- Pushes painted parts sideways of an air cylinder without marking them.
- Datum: x from the cylinder's guide centre line, y forward from the steel bracket's front face, z across.
- Bracket: ends at x 38. M5 screws come through it at x 21 and 31, z 0; 3 mm dowels stand 5.2 mm out of it at x 26, z ±5.5.
- Other screw heads on the bracket reach out to x 12.9.
- Parts to push lie up to x 70.
- Load: up to 201 N against the front, anywhere along its flat.
- The joint must stay tight for years of pushing.
- Indoors; built a few at a time.

Paint rules out a metal face, and a few pieces do not pay for a mould. The finger is milled from natural acetal bar, which is smooth, tough and stiff enough.

It runs from x 15, clear of the neighbouring screw heads, to x 94. The front is flat as far as x 82, and the end is a full 12 mm radius, so the tip has no corner. The section is 24 mm deep along the push and 18 mm wide. At the bracket's edge the load gives 201 x 44 / 1,728 mm³ = 5 MPa, low enough for a plastic under repeated load.

Acetal creeps under a screw's preload. The two 6.4 mm holes in the back are therefore made for headed brass inserts, with 8 mm counterbores, 1.2 mm deep, that bring the heads flush. The bracket then clamps on brass. Two dowel holes, 3.03 mm and 6 mm deep, locate the finger with a sliding fit.

The model, in FreeCAD:

```python
"""Finger. Its back lies on y = 0, its square end on x = 0."""

import math
import FreeCAD as App
import Part
from FreeCAD import Vector

INWARD = Vector(0, 1, 0)  # from the back into the finger
BREAK = 0.3  # usual edge chamfer
POINT = 118  # drill point
LOCATOR_PLAY = 0.03
LOCATOR_DEEP = 6
DOWEL_D = 3
DOWEL_DRILL, DOWEL_ROOM = 2.8, 2
FINGER_X, FINGER_L, FINGER_W, FINGER_T, FINGER_CHAMFER = 15, 79, 24, 18, 0.4
FINGER_SCREWS, FINGER_DRILL_DEEP = (6, 16), 13
FERRULE_D = 6.4
FERRULE_HEAD = 8
FERRULE_HEAD_T = 1.2
FINGER_DOWELS = [(FINGER_X + sum(FINGER_SCREWS) / 2, z) for z in (-5.5, 5.5)]


def drilled(shape, at, d, depth):
    """A blind hole with the drill's point."""
    point = d / 2 / math.tan(math.radians(POINT / 2))
    shape = shape.cut(Part.makeCylinder(d / 2, depth, at, INWARD))
    return shape.cut(Part.makeCone(d / 2, 0, point, at + INWARD * depth, INWARD))


def bored(shape, at, d, depth, lead):
    """A flat-bottomed bore with its lead-in."""
    shape = shape.cut(Part.makeCylinder(d / 2, depth, at, INWARD))
    return shape.cut(Part.makeCone(d / 2 + lead, d / 2, lead, at, INWARD))


def dowel_hole(shape, at, d, depth):
    shape = drilled(shape, at, DOWEL_DRILL, depth + DOWEL_ROOM)
    return bored(shape, at, d, depth, BREAK)


straight = FINGER_L - FINGER_W / 2
low = -FINGER_T / 2
p1 = Vector(0, 0, low)
p2 = Vector(straight, 0, low)
tip = Vector(FINGER_L, FINGER_W / 2, low)
p3 = Vector(straight, FINGER_W, low)
p4 = Vector(0, FINGER_W, low)
outline = Part.Wire([
    Part.LineSegment(p1, p2).toShape(),
    Part.Arc(p2, tip, p3).toShape(),
    Part.LineSegment(p3, p4).toShape(),
    Part.LineSegment(p4, p1).toShape(),
])
finger = Part.Face(outline).extrude(Vector(0, 0, FINGER_T))
rims = [e for e in finger.Edges if abs(abs(e.CenterOfMass.z) - FINGER_T / 2) < 1e-6]
finger = finger.makeChamfer(FINGER_CHAMFER, rims)

for x in FINGER_SCREWS:
    at = Vector(x, 0, 0)
    finger = drilled(finger, at, FERRULE_D, FINGER_DRILL_DEEP)
    finger = finger.cut(Part.makeCylinder(FERRULE_HEAD / 2, FERRULE_HEAD_T, at, INWARD))
for x, z in FINGER_DOWELS:
    finger = dowel_hole(finger, Vector(x - FINGER_X, 0, z), DOWEL_D + LOCATOR_PLAY, LOCATOR_DEEP)

result = finger.removeSplitter()
Part.show(result)
```
